The skid of our oilfield generator set has two channel beams, 200 mm deep, whose flat webs face each other 1210 mm apart. Your part spans between them at seven places and carries what stands on the skid.

- At six places its top lies level with the beams' top. At the seventh, under the radiator, its underside lies level with their bottom.
- Two of them lie only 125 mm apart, centre to centre, under the engine's front feet.
- The hardest-worked one bears the alternator's rails: 7 kN at 330 mm on each side of the centre line. Allow three times that when the skid drops off a truck's tail roller.

The skid is dragged by one end, slung from a crane, and stands in rain and mud. At 150 sets a year we need 1050 pieces, all alike.

Seven equal spans between flat webs call for a stock section cut square, so I saw it from S235 box tube, 1210 mm long, and weld the ends to the webs. S235 welds readily to the beams.

A closed tube resists twist far better than an open section of the same weight, and a skid dragged or set down on one corner twists. The webs also close its ends against mud.

The section is 80 wide, 100 high and 6 thick, about 52 cm³. With the jolt, 21 kN acts 605 - 330 = 275 mm from each web: 5.8 kN m / 52 cm³ = 111 MPa, against 235 MPa yield. That takes the ends as free to turn, which is the worse case.

At 100 high it fills half the beam's depth, so the same piece serves at the top and at the bottom. At 80 wide it leaves 45 mm between the two close ones for welding.

The model, in build123d:

```python
"""Cross member."""

from build123d import *

X, Y, Z = (1, 0, 0), (0, 1, 0), (0, 0, 1)
ADD = Mode.ADD


def about(middle, half):
    return middle - half, middle + half


BEAM_Y = 605
CROSS = 100
CROSS_W = 80


def station(axis, at):
    return {X: Plane.YZ.offset(at), Y: Plane.XZ.offset(-at), Z: Plane.XY.offset(at)}[axis]


def outline(corners):
    """A sketch through corners (u, v) or (u, v, radius)."""
    face = Face(Wire.make_polygon([c[:2] for c in corners]))
    for u, v, radius in (c for c in corners if len(c) > 2 and c[2]):
        face = face.fillet_2d(radius, [face.vertices().sort_by_distance((u, v, 0))[0]])
    return face if face.normal_at().Z > 0 else -face


def rect(us, vs, r=0):
    return outline([(us[0], vs[0], r), (us[1], vs[0], r), (us[1], vs[1], r), (us[0], vs[1], r)])


def pad(axis, span, *sketches, mode=ADD):
    """Extrudes the sketches along the axis over one span (from, to), or over each of a list."""
    spans = span if isinstance(span, list) else [span]
    extrude([station(axis, min(s)) * face for s in spans for sketch in sketches for face in sketch.faces()], abs(spans[0][1] - spans[0][0]), dir=axis, mode=mode)


def box_tube(axis, span, us, vs, wall):
    inner = rect((us[0] + wall, us[1] - wall), (vs[0] + wall, vs[1] - wall), wall)
    pad(axis, span, Face(rect(us, vs, 2 * wall).outer_wire(), [inner.outer_wire()]))


with BuildPart() as p:
    box_tube(Y, about(0, BEAM_Y), about(0, CROSS_W / 2), (0, CROSS), 6)

result = p.part
```
